The moving stage of a forklift's two-stage mast includes this left-hand upright, of which we need 120 a year. With the mast down, heights count from the fixed foot plate: the head plate's underside is at 2190 mm, and a 100 mm high cross tie joins the upright's rear from 105 mm up. Inside it run two carriage rollers, 89.4 mm in diameter and 30 mm wide, 450 mm apart; with the load fully to the left they press forward and back with 12.8 kN each. Side pads of the carriage slide along its inner wall, which must stay smooth. Outside it carries two roller stubs with 12 mm spigots, 6 mm long, at 65 and 715 mm, centred 4 mm behind the upright's middle. It works greased, indoors.

Rollers of 89.4 mm want a channel 90 mm wide inside, so I take S355 mast channel, 120 × 50 mm and 15 mm thick, sawn to 2180 mm. That leaves 10 mm over the foot plate when the mast is down.

The two roller forces make 12.8 kN × 0.45 m = 5.8 kN·m. The channel has about 84,500 mm³ that way, so it bends at 69 MPa. The flange works harder: the roller presses 18 mm from the web, and if 60 mm of flange shares it, 12,800 × 18 / (60 × 15² / 6) = 102 MPa. That is why the flanges are 15 mm thick.

The stubs' spigots sit in 12 mm holes drilled 8 mm deep from outside. They stop inside the 15 mm web, so the pads meet no edge. Stubs, tie and head plate are welded on.

The part in OpenSCAD (millimetres):

```openscad
// Inner rail left.
//
// z = 0 is its lower end, 10 over the foot plate when the mast is down; +x points to the forklift's rear, and +y to the channel's open side.
// The height constants count from the floor, with this stage raised by 140.

$fn = 96;

RAIL_D = 120;
RAIL_W = 50;
RAIL_T = 15;
MAST_TOP = 2440;
STAGE_GAP = 4;  // from rail to rail, across and forward
FOOT_Z = 45;
FOOT_T = 40;
FOOT_TOP = FOOT_Z + FOOT_T;
RAISED = 140;
INNER_Z = FOOT_TOP + 10 + RAISED;
HEAD_T = 25;
HEAD_Z = MAST_TOP - HEAD_T;
STUB_SPIGOT = 12;
STUB_SPIGOT_L = 6;
MAST_ROLLER_Z = [290, 940];
eps = 0.01;

// The mast section, with its back on the x axis.
module channel() {
    difference() {
        translate([-RAIL_D / 2, 0])
            square([RAIL_D, RAIL_W]);
        translate([-RAIL_D / 2 + RAIL_T, RAIL_T])
            square([RAIL_D - 2 * RAIL_T, RAIL_W]);
    }
}

side = 1;

difference() {
    linear_extrude(HEAD_Z - INNER_Z)
        channel();

    // blind, as the carriage's pads run behind them
    for (z = MAST_ROLLER_Z)
        translate([side * STAGE_GAP, -eps, z - INNER_Z])
            rotate([-90, 0, 0])
                cylinder(d = STUB_SPIGOT, h = STUB_SPIGOT_L + 2 + eps);
}
```
